This part grips the plunger of a stock 50 ml syringe and moves it up and down 100 mm, pushing with up to 230 N and pulling with 75 N; staff change the syringe every day from the front, by hand and without tools. The plunger ends in a disc 30 mm across and 2.5 mm thick, with a neck 16 mm wide and 4 mm high above it; over the neck the plunger's ribs spread to 26 mm. Taking the disc's centre and underside as datum, two vertical 10 mm rods come down 42 mm behind and 8 mm to each side, end level with the underside and have M5 threads in their ends. A wall stands 60 mm behind, the next syringe is 65 mm to the side, and at the top of the stroke a fixed part hangs 25 mm above the datum. Spills and alcohol are normal, and a year's production takes 320.

The disc has to slide in from the front and then sit without play, as play becomes a dosing error. I mill the holder from 303, saw the slit, then tumble and passivate it.

The slit is 3.5 mm high, so the 2.5 mm disc enters easily. A 6 mm hole in the tongue below takes a thumb screw that presses the disc up against two prongs. The 18 mm notch between the prongs passes the neck. The tongue narrows to a rounded nose under the disc.

The rods sit 6 mm deep in 10 mm seats, with M5 screws sunk from below. At 28 mm width the seats keep only 1 mm of wall outside.

Pushing bends the 6 mm tongue at the slit's root: 230 N × 17 mm / 168 mm³ = 23 MPa. Across the rod seats, where about 8 mm of width is solid, it is 43 MPa.

CAD program (OpenSCAD, mm):

```openscad
// Plunger holder, about the syringe's axis, with its front toward -Y. Z counts from the holder's underside, 7 mm below the underside of the clamped disc.

$fn = 96;
eps = 0.01;

SYRINGE_Y = -60;
ROD_Y = -18;
ROD_X = 8;
ROD_D = 10;
HOLDER_W = 28;
HOLDER_Y = -8;
HOLDER_T = 13;
PRONG = 6;
SLIT_Z = [6, 9.5];
SLIT_BACK = 17;
TONGUE_R = 8;
ROD_SEAT = 6;
HOLDER_SINK = [9.5, 5];
NOTCH = 18;
CLEAR_M5 = 5.5;
CORNER_R = 2;

w = HOLDER_W / 2;
back = HOLDER_Y - SYRINGE_Y;
nose = TONGUE_R / sin(30);

// A hole down from z = 0, with a lead-in or countersink of that width.
module hole(d, depth, lead = 0) {
    translate([0, 0, -depth])
        cylinder(d = d, h = depth + eps);
    if (lead > 0)
        translate([0, 0, -lead])
            cylinder(r1 = d / 2, r2 = d / 2 + lead + eps, h = lead + eps);
}

module corners(y) {
    for (side = [-1, 1])
        translate([side * (w - CORNER_R), y])
            circle(CORNER_R);
}

// Plan of the prongs above the slit, about the syringe's axis.
module prongs() {
    hull() {
        corners(back - CORNER_R);
        corners(-PRONG + CORNER_R);
    }
}

// Plan of the tongue below the slit, about the syringe's axis.
module tongue() {
    shoulder = w / tan(30) - nose;
    hull() {
        corners(back - CORNER_R);
        translate([-w, shoulder])
            square([HOLDER_W, back - CORNER_R - shoulder]);
        circle(TONGUE_R);
    }
}

module notch() {
    hull()
        for (y = [-2 * PRONG, 0])
            translate([0, y])
                circle(d = NOTCH);
}

difference() {
    union() {
        linear_extrude(SLIT_Z[0])
            tongue();
        difference() {
            translate([0, 0, SLIT_Z[0] - eps])
                linear_extrude(HOLDER_T - SLIT_Z[0] + eps)
                    prongs();
            translate([-w - 1, -2 * PRONG, SLIT_Z[0] - 2 * eps])
                cube([HOLDER_W + 2, 2 * PRONG + SLIT_BACK, SLIT_Z[1] - SLIT_Z[0] + 2 * eps]);
            translate([0, 0, SLIT_Z[1] - eps])
                linear_extrude(HOLDER_T)
                    notch();
        }
    }

    rotate([180, 0, 0])
        hole(6, SLIT_Z[0] + eps);

    for (side = [-1, 1])
        translate([side * ROD_X, ROD_Y - SYRINGE_Y, 0]) {
            translate([0, 0, HOLDER_T])
                hole(ROD_D, ROD_SEAT, lead = 0.3);
            rotate([180, 0, 0]) {
                hole(CLEAR_M5, HOLDER_T);
                hole(HOLDER_SINK[0], HOLDER_SINK[1]);
            }
        }
}
```
